Needed: the left sun lens for a pair of clip-ons that may weigh 10 g in all, frame included.

It sits in a split metal rim that a screw draws shut. The rim's outside follows a polygon laid on a 130 mm sphere. Measured in mm from the lens's middle as x toward the temple/z up/corner radius, it is: 27.1/4.4/16, 25.5/12.4/10, 2/18.9/96, -18.5/16.9/27, -27.3/14.6/8, -26.9/0.6/32, -19.8/-13.5/18, 0.3/-18.7/60, 17.3/-16.3/26, 24.6/-12.4/8, 27.1/-4.5/28.

- The rim's square groove is 1.1 wide, centred on that sphere. Its floor is 0.35 inside the outline and its lips end 0.9 inside.
- The lens must be tight all round when the rim is shut.
- Filter category 3, 8 to 18% transmission.
- It gets wiped, dropped, and left in hot cars.
- A mirrored lens is needed in the same number, and tooling money is short.
- 30,000 left lenses a year.

Mass rules out glass: at about 1,500 mm² and 1.4 mm thick, two glass lenses would weigh 10.5 g. Polycarbonate brings one lens to about 2.5 g and stands up to drops. The tint is in the resin, and a hard coat takes the wiping.

The blank is a moulded, evenly thick shell, 58 x 40 mm, with both faces centred on the 130 mm sphere. It is symmetrical, so the same mould serves the mirrored lens. Edging cuts the outline and leaves at least 2.5 mm of margin to remove at the sides.

The edge is a 105° V with a 0.1 mm flat on its ridge. Because 1.4 mm is more than the groove's 1.1 mm, the V wedges on both lips and centres itself. It stands 0.4 mm into the groove and stops about 0.15 mm short of the floor.

The lens is cut 0.02 mm oversize a side, or 0.12 mm in girth, so that closing the rim squeezes it.

The model, in OpenSCAD:

```openscad
// Left lens.

$fn = 96;

LOCK_X = 27.1;
OUTLINE = [[LOCK_X, 4.4, 16], [25.5, 12.4, 10], [2, 18.9, 96], [-18.5, 16.9, 27], [-27.3, 14.6, 8], [-26.9, 0.6, 32],
           [-19.8, -13.5, 18], [0.3, -18.7, 60], [17.3, -16.3, 26], [24.6, -12.4, 8], [LOCK_X, -4.5, 28]];
RIM_HEIGHT = 0.9;
RIM_DEPTH = 1.8;
RIM_WALL = 0.35;
LENS_R = 130;  // base 4 curve and thickness
LENS_T = 1.4;
BLANK_W = 58;  // one blank serves both eyes
BLANK_H = 40;
BLANK_R = 12;
BEVEL_ANGLE = 105;  // the V that wedges between the groove's lips all round, and the flat on its ridge
CREST = 0.1;
LENS_GRIP = 0.02;  // a side, as the lips bed in: each lens is edged 0.12 over the traced girth of its own shut rim
BEVEL_SLOPE = tan(BEVEL_ANGLE / 2);
LIP_X = LENS_GRIP - RIM_HEIGHT;
LIP_Y = RIM_DEPTH / 2 - RIM_WALL;
RIDGE_X = LIP_X + (LIP_Y - CREST / 2) / BEVEL_SLOPE;
SPHERE_CENTRE = [0, LENS_R, 0];

CORNER_STEPS = 24;
SIDE_STEPS = 8;
SHELL_STEPS = 24;
SHELL_ANGLE = 15;  // half the cone of the sphere that covers the blank

// A point of the flat outline, laid on the lens sphere so that arcs stay arcs.
function on_sphere(point) =
    let (ray = [point.x, 0, point.y] - SPHERE_CENTRE * 2)
    SPHERE_CENTRE * 2 + ray * pow(2 * LENS_R / norm(ray), 2);

// Direction of the side that leaves a corner of the flat outline.
function heading(i) =
    let (a = OUTLINE[i], b = OUTLINE[(i + 1) % len(OUTLINE)])
    atan2(b.y - a.y, b.x - a.x);

// Points of the arc that rounds a corner of the flat outline, each with its outward normal.
function rounded_corner(i) =
    let (
        corner = [OUTLINE[i].x, OUTLINE[i].y],
        radius = OUTLINE[i].z,
        from = heading((i + len(OUTLINE) - 1) % len(OUTLINE)),
        turn = (heading(i) - from + 360) % 360,
        inward = from + turn / 2 + 90,
        centre = corner + [cos(inward), sin(inward)] * radius / cos(turn / 2)
    )
    [for (j = [0:CORNER_STEPS])
        let (a = from - 90 + turn * j / CORNER_STEPS, normal = [cos(a), sin(a)])
        [centre + radius * normal, normal]];

corners = [for (i = [0:len(OUTLINE) - 1]) rounded_corner(i)];
flat_outline = [
    for (i = [0:len(corners) - 1])
        let (
            this = corners[i],
            end = this[CORNER_STEPS],
            following = corners[(i + 1) % len(corners)][0]
        )
        each concat(this, [
            for (j = [1:SIDE_STEPS - 1])
                [end[0] + (following[0] - end[0]) * j / SIDE_STEPS, end[1]]
        ])
];

// A point of the section across the rim: x outward, y toward the face.
function section_at(station, x, y) =
    let (
        point = on_sphere(station[0]),
        ray = [station[0].x, 0, station[0].y] - SPHERE_CENTRE * 2,
        u = ray / norm(ray),
        normal = [station[1].x, 0, station[1].y],
        outward = normal - 2 * (normal * u) * u
    )
    point + x * outward + y * (SPHERE_CENTRE - point) / LENS_R;

function shell_point(r, a) = [r * sin(a), LENS_R - r * cos(a)];

module lens_blank() {
    intersection() {
        rotate([-90, 0, 0])
            rotate_extrude()
                polygon(concat(
                    [for (i = [0:SHELL_STEPS])
                        shell_point(LENS_R + LENS_T / 2, SHELL_ANGLE * i / SHELL_STEPS)],
                    [for (i = [SHELL_STEPS:-1:0])
                        shell_point(LENS_R - LENS_T / 2, SHELL_ANGLE * i / SHELL_STEPS)]
                ));
        rotate([90, 0, 0])
            linear_extrude(2 * LENS_R, center = true)
                offset(r = BLANK_R)
                    square([BLANK_W - 2 * BLANK_R, BLANK_H - 2 * BLANK_R], center = true);
    }
}

// All that lies within the bevel, drawn to a point before and behind the lens.
module edging() {
    foot_x = LIP_X - (RIM_DEPTH / 2 - LIP_Y) / BEVEL_SLOPE;
    bevel = [[foot_x, -RIM_DEPTH / 2], [RIDGE_X, -CREST / 2], [RIDGE_X, CREST / 2], [foot_x, RIM_DEPTH / 2]];
    n = len(flat_outline);
    rings = len(bevel);
    front = n * rings;
    back = front + 1;

    polyhedron(
        points = concat(
            [for (p = bevel, station = flat_outline) section_at(station, p.x, p.y)],
            [-SPHERE_CENTRE, SPHERE_CENTRE]
        ),
        faces = [
            for (i = [0:n - 1])
                let (j = (i + 1) % n, last = (rings - 1) * n)
                each concat(
                    [[front, j, i], [back, last + i, last + j]],
                    [for (k = [0:rings - 2]) [k * n + i, k * n + j, (k + 1) * n + j]],
                    [for (k = [0:rings - 2]) [k * n + i, (k + 1) * n + j, (k + 1) * n + i]]
                )
        ],
        convexity = 4
    );
}

module left_lens() {
    intersection() {
        lens_blank();
        edging();
    }
}

left_lens();
```
